Where a supply lead leaves the blotter's lid, this part covers the live socket, clamps its bush and takes any pull on the lead. Two per unit make 600 a year.

Heights are above the lid's top face.

- A plastic bush with an M12 x 0.75 thread stands 24.5 mm high. Tightening must draw it up against the lid.
- The socket's metal head, 8.7 mm across, has its top at 37.5 mm. It must stay captive, with about 0.5 mm of play. A 4 mm stud on it ends at 41 mm, and the lead is soldered in there.
- The lead is 3.8 mm thick. Above the stud it carries a crimped hexagonal sleeve, 5.5 mm across flats and 3.5 mm long.

A pull of 50 N must not reach the solder. Neighbouring sockets are 30 mm away, and height is limited to 60 mm. Users wipe it with water; it must insulate 50 V.

This is an insulating cap with stepped bores on one axis, so it is turned from PVC rod: 18 mm in diameter, 47.5 mm high, with a 3 mm radius on top for wiping. At 30 mm pitch that leaves 12 mm between towers.

The M12 x 0.75 thread runs 26 mm deep, more than the bush's 24.5 mm, so the tower's foot reaches the lid and clamps. The wall outside the thread is 3 mm.

The 11.3 mm bore stops at 38 mm. That ledge holds the socket's head down with 0.5 mm of play.

Above it, a 7 mm bore to 45.5 mm gives room for the stud and the crimped sleeve, which bears on the 2 mm roof. A 50 N pull shears the roof with 50 / (π x 5.5 x 2) = 1.4 MPa. The lead leaves through a 4.2 mm hole, chamfered so that it does not chafe.

CAD program (FreeCAD, mm):

```python
"""Lead tower."""

import FreeCAD as App
import Part
from FreeCAD import Vector

CATHODE_T = 2
TAPE_T = 1
GAP = 1.5  # between the electrodes when the lid lies on the spacers
WALL = 2.5
BASE_H = 50
BASE_Z = 2
DECK_Z = BASE_Z + BASE_H
RIM_H = 2
FACE_Z = DECK_Z + RIM_H
EDGE = 0.5
LINER_T = CATHODE_T + TAPE_T
LINER_Z = FACE_Z + GAP
LID_TOP_Z = LINER_Z + LINER_T + WALL
BUSH_D = 12
BUSH_LIP_Z = 23
CUP_H = 17.5
CONTACT_HEAD_H = 2.5
TOWER_D = 18
TOWER_H = 47.5
TOWER_EDGE = 3
LEAD_HOLE_D = 4.2
TOWER_BORE, TOWER_TAP_L, END_PLAY, STOP_ROOM_D, STOP_ROOM_H = 11.3, 26, 0.5, 7, 45.5
NOSE_Z = LINER_Z + BUSH_LIP_Z
CONTACT_Z = NOSE_Z + CUP_H
TERMINAL_Z = CONTACT_Z + CONTACT_HEAD_H
LEAD_TOWER_DEPTH = TERMINAL_Z + END_PLAY - LID_TOP_Z


def rim(part, z, d):
    """The round edge of diameter d at height z."""
    return [e for e in part.Edges if isinstance(e.Curve, Part.Circle)
            and abs(e.Curve.Center.z - z) < 0.01 and abs(2 * e.Curve.Radius - d) < 0.01]


def make_tower(depth):
    tower = Part.makeCylinder(TOWER_D / 2, TOWER_H)
    tower = tower.makeFillet(TOWER_EDGE, rim(tower, TOWER_H, TOWER_D))
    tower = tower.cut(Part.makeCylinder(TOWER_BORE / 2, depth))
    return tower.cut(Part.makeCylinder(BUSH_D / 2, TOWER_TAP_L))


tower = make_tower(LEAD_TOWER_DEPTH)
tower = tower.cut(Part.makeCylinder(STOP_ROOM_D / 2, STOP_ROOM_H))
tower = tower.cut(Part.makeCylinder(LEAD_HOLE_D / 2, TOWER_H))
tower = tower.makeChamfer(EDGE, rim(tower, TOWER_H, LEAD_HOLE_D))

result = tower
Part.show(result)
```
